Where a camera mast enters a rover's deck, a surround must steady it, cover the gap and help to tie the deck's two halves, which meet on the centre line.

Datum: the mast's middle, on the deck.
- The mast is 25 mm wide and 42 mm long. Its sides are straight for 10 mm, between half-ellipses 16 mm deep. It stays straight up to 5 mm above the deck and tapers higher up.
- The mast's foot is held 18 mm below the deck.
- A 3 N push on the camera, 127 mm above the deck, may come from any side.
- The deck has four blind holes of 2.0 mm, at ±13 mm across and ±21 mm along.
- The deck is flat for 32 mm to each side and 37 mm ahead.
- The surround slides on from the mast's foot.
- Needed: 20 a year, for indoor use.

If the mast pivots at its foot, the 3 N push becomes 3 × 145 / 18 = 24 N at deck height. A ring 5 mm high spreads that along the mast's straight part and ends where the taper begins. The opening follows the mast with 0.2 mm of play a side, enough for two printed pieces to slide together.

Four screws, two in each half of the deck, hold the ring and bridge the seam. Their heads sit in 5.2 mm pockets on 2 mm of plastic, with 2.8 mm holes below.

The outline is 60 x 40 mm, with bowed ends that leave material round the screws. Beside the mast the ring is 7.3 mm wide. Above a 1.6 mm edge it slopes inward by 4 mm to the top.

I print it flat in PETG. It needs no support that way, since the pockets open upward.

The model, in CadQuery:

```python
"""Mast flange."""

import cadquery as cq

FIT = 0.2  # play a side between printed pieces
TAP_CLEAR = 2.8
TAP_HEAD_ROOM = 5.2
MAST_BASE = (25, 42, 2)
MAST_END = 16  # depth of its elliptical front and back
FLANGE_L, FLANGE_W, FLANGE_H = 60, 40, 5
FLANGE_SIDE, FLANGE_EDGE, FLANGE_BEVEL = 32, 1.6, 4
FLANGE_SCREWS, FLANGE_SEAT = (26, 42), 2


def mast_section(width, depth, grow=0.0):
    """Straight sides between an elliptical front and back."""
    half, straight = width / 2 + grow, depth / 2 - MAST_END
    return (
        cq.Sketch()
        .rect(2 * half, 2 * straight)
        .push([(0, -straight), (0, straight)])
        .ellipse(half, MAST_END + grow)
        .reset()
        .clean()
    )


def flange_outline(less=0.0):
    x, y, tip = FLANGE_W / 2 - less, FLANGE_SIDE / 2 - less / 3, FLANGE_L / 2 - less
    return (
        cq.Sketch()
        .arc((x, y), (0.0, tip), (-x, y))
        .segment((-x, y), (-x, -y))
        .arc((-x, -y), (0.0, -tip), (x, -y))
        .segment((x, -y), (x, y))
        .assemble()
        .vertices()
        .fillet(6)
        .reset()
    )


flange = cq.Workplane("XY").placeSketch(flange_outline()).extrude(FLANGE_EDGE)
bevel = (
    cq.Workplane("XY")
    .placeSketch(
        flange_outline().moved(cq.Location(cq.Vector(0, 0, FLANGE_EDGE))),
        flange_outline(FLANGE_BEVEL).moved(cq.Location(cq.Vector(0, 0, FLANGE_H))),
    )
    .loft()
)
mast = cq.Workplane("XY").placeSketch(mast_section(*MAST_BASE[:2], FIT)).extrude(FLANGE_H)

screws = cq.Workplane("XY", origin=(0, 0, FLANGE_SEAT)).rarray(*FLANGE_SCREWS, 2, 2)
heads = screws.circle(TAP_HEAD_ROOM / 2).extrude(FLANGE_H)
holes = (
    cq.Workplane("XY", origin=(0, 0, FLANGE_SEAT))
    .rarray(*FLANGE_SCREWS, 2, 2)
    .circle(TAP_CLEAR / 2)
    .extrude(-FLANGE_H)
)

result = flange.union(bevel).cut(mast).cut(heads).cut(holes)
```
